Two of these, face to face, enclose the belt drive of a carriage and carry its tool plate; each takes 3,000 N down or 500 N m of pitch. From the pulley axis in the joint plane (x along travel, y up, z outward), a saddle meets it at z 28 with M8 threads at (±45.5, -13.5), 12 mm dowels at (±39, -28) standing out 10, and grease ports at (±54.5, -28); a 62 x 12 bearing starts at z 30, with 2 mm of packing between it and its circlip (two shims in one half, a shim and a wave washer in the other); idlers 83 across turn at (±102.5, -3.5) on 20 mm axles ending at z 35; the belt's back crosses the pulley at radius 39.4, with teeth 2.5 high. The gearmotor has a 62 pilot, M6 on a 54 square and 8 mm pins at radius 36.5; the tool plate has M8 at x 0, ±103, ±138.5 and 8 mm pins at ±120.75, all at z 55; switch cams on the outer face have M4 at (±72, -23) and (±102.5, -23). Limits are y -38 to 67 and z 80; 400 a year.

The tool plate's outer screws at ±138.5 set the length: 308 leaves 15.5 mm beyond them. The idler pockets then leave end walls of 9.25 mm.

The half is milled from 6061-T6 with a cavity 28 deep, whose floor bears on the saddle. The roof follows the belt at radius 40.7, 1.25 mm over its back. That is half a tooth's height, so the belt cannot jump.

The 62 mm bore runs plain right through. One cut serves bearing and gearmotor pilot, and the half can be drawn off over its bearing. A circlip groove holds the bearing axially.

One part serves both sides. Its four joint screws are spaced unevenly, so when a second half is turned to face it, the screws of each meet threads in the other. That gives eight joint screws from one program.

Reamed seats take dowels and axles. Sunk M5 threads take grease nipples in line with the saddle's ports.

The model, in FreeCAD:

```python
"""Housing half."""

import math
import FreeCAD as App
import Part
from FreeCAD import Vector

PITCH = {3: 0.5, 4: 0.7, 5: 0.8, 6: 1.0, 8: 1.25}
TAP_DRILL = {3: 2.5, 4: 3.3, 5: 4.2, 6: 5.0, 8: 6.8}
LEAD_IN = 0.5
EDGE_BREAK = 0.3


class Holes:
    """A pattern of equal holes in one face. Depths count from that face."""

    def __init__(
        self,
        name,
        at,
        kind,  # drilled, reamed or tapped
        d,
        depth,
        sink=0,  # counterbore: diameter
        sunk=0,  # counterbore: depth
        through=False,
        runs_on=0,  # depth of the tap drill, where it goes on as a passage
        broken=False,  # the counterbore's edge, where a hand meets it
    ):
        self.name = name
        self.at = at
        self.kind = kind
        self.d = d
        self.depth = depth
        self.sink = sink
        self.sunk = sunk
        self.through = through
        self.runs_on = runs_on
        self.broken = broken

    @property
    def core_depth(self):
        return self.runs_on or self.depth + 3 * PITCH[self.d]

    @property
    def mouth(self):
        return self.d + 2 * (LEAD_IN if self.d >= 6 else EDGE_BREAK)


def pair(x, y):
    return [(-x, y), (x, y)]


def four(x, y):
    return [(-x, -y), (x, -y), (x, y), (-x, y)]


WIDTH = 140
HALF = WIDTH / 2
CARRIAGE_L = 308
BELT_PITCH = 10
BELT_BACK = 2
CORD_OVER_LAND = 0.77
TOOTH_H = 2.5
PULLEY_TEETH = 24  # 240 mm a turn
PITCH_R = PULLEY_TEETH * BELT_PITCH / (2 * math.pi)
LAND_R = PITCH_R - CORD_OVER_LAND
SHOULDER_L = 60
PULLEY_BEARING = (40, 46, 62, 12)  # 6908: bore, inner ring, outside, width
IDLER_BEARING = (20, 28.6, 47, 14)  # 6204
SHIM_T = 1
SHIM_AT = SHOULDER_L / 2 + PULLEY_BEARING[3]
CLIP_AT = SHIM_AT + 2 * SHIM_T
PULLEY_CLIP = (65, 2, 2.15, 5.5)  # DIN 472: groove diameter, thickness, groove width, radial width
IDLER_X = 102.5
IDLER_DROP = 3.5
IDLERS = pair(IDLER_X, -IDLER_DROP)
WEB_W = 22
SEAT_END = WEB_W / 2 + IDLER_BEARING[3]
AXLE_L = 70
COLLAR_L = 3
HOUSING_TOP, HOUSING_BOTTOM = 49, -36.5
CAVITY_DEPTH, CAVITY_R = SEAT_END + COLLAR_L, 42.25
MOUTH_L = 260  # the cavity opens below between two blunt lands
GUARD_R, GUIDE_ANGLE, TONGUE_R = LAND_R + BELT_BACK + TOOTH_H / 2, 50, 1
BORE_D = PULLEY_BEARING[2]  # plain right through, so that a half draws off over its bearing
BORE_GROOVE_AT = CLIP_AT + PULLEY_CLIP[1]  # its outer flank
GREASE_D = 3
GREASE_X = 54.5
GREASE_DROP = 28
TOP_ROW = 55
JOINT_SCREWS = Holes("joint screws", [(-147.5, 42), (-51.5, 42), (77, 42), (141.5, -29)], "drilled", 6.6, HALF, 11, 6.5, through=True, broken=True)
SADDLE_SCREWS = Holes("saddle screws", pair(45.5, -13.5), "drilled", 9, HALF - CAVITY_DEPTH, 15, 8.5, through=True, broken=True)
DOWEL_SCREWS = Holes("dowel screws", pair(39, -28), "drilled", 9, HALF - CAVITY_DEPTH, 15, 8.5, through=True, broken=True)
AXLE_SEATS = Holes("axle seats", IDLERS, "reamed", IDLER_BEARING[0], AXLE_L / 2 + 1 - CAVITY_DEPTH)
AXLE_SCREWS = Holes("axle screws", IDLERS, "drilled", 9, HALF - CAVITY_DEPTH - AXLE_SEATS.depth, 15, 8.5, through=True, broken=True)
NIPPLE_SEATS = Holes("nipple seats", pair(GREASE_X, -GREASE_DROP), "tapped", 5, 16, 7, 9, broken=True)
GREASE_WAYS = Holes("grease ways", NIPPLE_SEATS.at, "drilled", GREASE_D, HALF - CAVITY_DEPTH, through=True)
FLANGE_THREADS = Holes("drive flange screws", four(27, 27), "tapped", 6, 14)
FLANGE_PINS = Holes("drive flange pins", pair(36.5, 0) + [(0, 36.5)], "reamed", 8, 4)
CAM_THREADS = Holes("switch cam screws", pair(72, -23) + pair(IDLER_X, -23), "tapped", 4, 8)
JOINT_THREADS = Holes("joint screws", JOINT_SCREWS.at, "tapped", 6, 19)
DOWEL_L = 76
DOWEL_SEATS = Holes("dowel seats", DOWEL_SCREWS.at, "reamed", 12, DOWEL_L / 2 + 0.5 - CAVITY_DEPTH)
TOP_THREADS = Holes("load screws", pair(103, 0) + pair(138.5, 0), "tapped", 8, 16)
TOP_MIDDLE_THREAD = Holes("middle load screw", [(0, 0)], "tapped", 8, 11)
TOP_PINS = Holes("load pins", pair(120.75, 0), "reamed", 8, 8)
HOUSING_OUTER = App.Placement(Vector(0, 0, HALF), App.Rotation())
HOUSING_JOINT = App.Placement(Vector(0, 0, 0), App.Rotation(Vector(0, 1, 0), 180))
CAVITY_FLOOR = App.Placement(Vector(0, 0, CAVITY_DEPTH), App.Rotation(Vector(0, 1, 0), 180))
HOUSING_ROOF = App.Placement(Vector(0, HOUSING_TOP, TOP_ROW), App.Rotation(Vector(1, 0, 0), -90))
ORIGIN = Vector(0, 0, 0)
DOWN = Vector(0, 0, -1)


def drill(part, face, *patterns):
    """Cuts hole patterns into a face of the part. Tapped and reamed mouths are chamfered."""
    for h in patterns:
        tools = [Part.makeCylinder(h.d / 2, h.depth, ORIGIN, DOWN)]
        if h.sink:
            tools.append(Part.makeCylinder(h.sink / 2, h.sunk, ORIGIN, DOWN))
        elif h.kind != "drilled":
            tools.append(Part.makeCone(h.mouth / 2, 0, h.mouth / 2, ORIGIN, DOWN))
        if h.kind == "tapped" and not h.through:
            tools.append(Part.makeCylinder(TAP_DRILL[h.d] / 2, h.core_depth, ORIGIN, DOWN))
        if h.broken:
            r = h.sink / 2 + EDGE_BREAK
            tools.append(Part.makeCone(r, 0, r, ORIGIN, DOWN))
        places = [face * App.Placement(Vector(x, y, 0), App.Rotation()) for x, y in h.at]
        for tool in tools:
            part = part.cut([tool.transformed(place.toMatrix()) for place in places])
    return part


def break_edges(part):
    """Breaks the edges round the end faces, the top and the bottom of the part."""
    tol = 1e-3
    outer = []
    for e in part.Edges:
        b = e.BoundBox
        if (b.XMin > CARRIAGE_L / 2 - tol or b.XMax < -CARRIAGE_L / 2 + tol
                or b.YMin > HOUSING_TOP - tol or b.YMax < HOUSING_BOTTOM + tol):
            outer.append(e)
    return part.makeChamfer(EDGE_BREAK, outer)


def rims(part, d, *levels):
    """The round edges of diameter d about the z axis at those heights."""
    return [e for e in part.Edges if isinstance(e.Curve, Part.Circle)
            and abs(e.Curve.Radius - d / 2) < 1e-3
            and any((e.Curve.Center - Vector(0, 0, z)).Length < 1e-3 for z in levels)]


def cavity_outline():
    """The room for pulley, idlers, belt and saddle. It is open below."""
    s, c = math.sin(math.radians(GUIDE_ANGLE)), math.cos(math.radians(GUIDE_ANGLE))
    normal = Vector(s, c, 0)  # of the belt guide, a tangent to the guard circle
    idler = Vector(IDLER_X, -IDLER_DROP, 0)

    # centre of the round tip of the tongue between guide and idler
    gap = idler.dot(normal) - GUARD_R - TONGUE_R
    tongue = idler - normal * gap + Vector(-c, s, 0) * math.sqrt((CAVITY_R + TONGUE_R) ** 2 - gap ** 2)
    inward = (idler - tongue).normalize()

    mouth_y = -IDLER_DROP - math.sqrt(CAVITY_R ** 2 - (MOUTH_L / 2 - IDLER_X) ** 2)
    right = [
        normal * GUARD_R,
        tongue - normal * TONGUE_R,
        tongue + (inward - normal).normalize() * TONGUE_R,
        tongue + inward * TONGUE_R,
        idler + Vector(0, CAVITY_R, 0),
        Vector(MOUTH_L / 2, mouth_y, 0),
        Vector(MOUTH_L / 2, HOUSING_BOTTOM - 1, 0),
    ]
    left = [Vector(-p.x, p.y, 0) for p in right]
    curves = [
        Part.Arc(left[0], Vector(0, GUARD_R, 0), right[0]),
        Part.LineSegment(right[0], right[1]),
        Part.Arc(right[1], right[2], right[3]),
        Part.Arc(right[3], right[4], right[5]),
        Part.LineSegment(right[5], right[6]),
        Part.LineSegment(right[6], left[6]),
        Part.LineSegment(left[6], left[5]),
        Part.Arc(left[5], left[4], left[3]),
        Part.Arc(left[3], left[2], left[1]),
        Part.LineSegment(left[1], left[0]),
    ]
    return Part.Face(Part.Wire([curve.toShape() for curve in curves]))


half = Part.makeBox(CARRIAGE_L, HOUSING_TOP - HOUSING_BOTTOM, HALF, Vector(-CARRIAGE_L / 2, HOUSING_BOTTOM, 0))
half = half.cut(cavity_outline().extrude(Vector(0, 0, CAVITY_DEPTH)))
half = break_edges(half)
half = half.cut(Part.makeCylinder(BORE_D / 2, HALF))  # H7: bearing seat, and centring for the drive flange
half = half.makeChamfer(LEAD_IN, rims(half, BORE_D, CAVITY_DEPTH, HALF))
half = half.cut(Part.makeCylinder(PULLEY_CLIP[0] / 2, PULLEY_CLIP[2], Vector(0, 0, BORE_GROOVE_AT - PULLEY_CLIP[2])))
half = drill(half, HOUSING_OUTER, JOINT_SCREWS, SADDLE_SCREWS, DOWEL_SCREWS, AXLE_SCREWS, NIPPLE_SEATS, GREASE_WAYS, FLANGE_THREADS, FLANGE_PINS, CAM_THREADS)
half = drill(half, HOUSING_JOINT, JOINT_THREADS)
half = drill(half, CAVITY_FLOOR, DOWEL_SEATS, AXLE_SEATS)
half = drill(half, HOUSING_ROOF, TOP_THREADS, TOP_MIDDLE_THREAD, TOP_PINS)

result = half.removeSplitter()
Part.show(result)
```
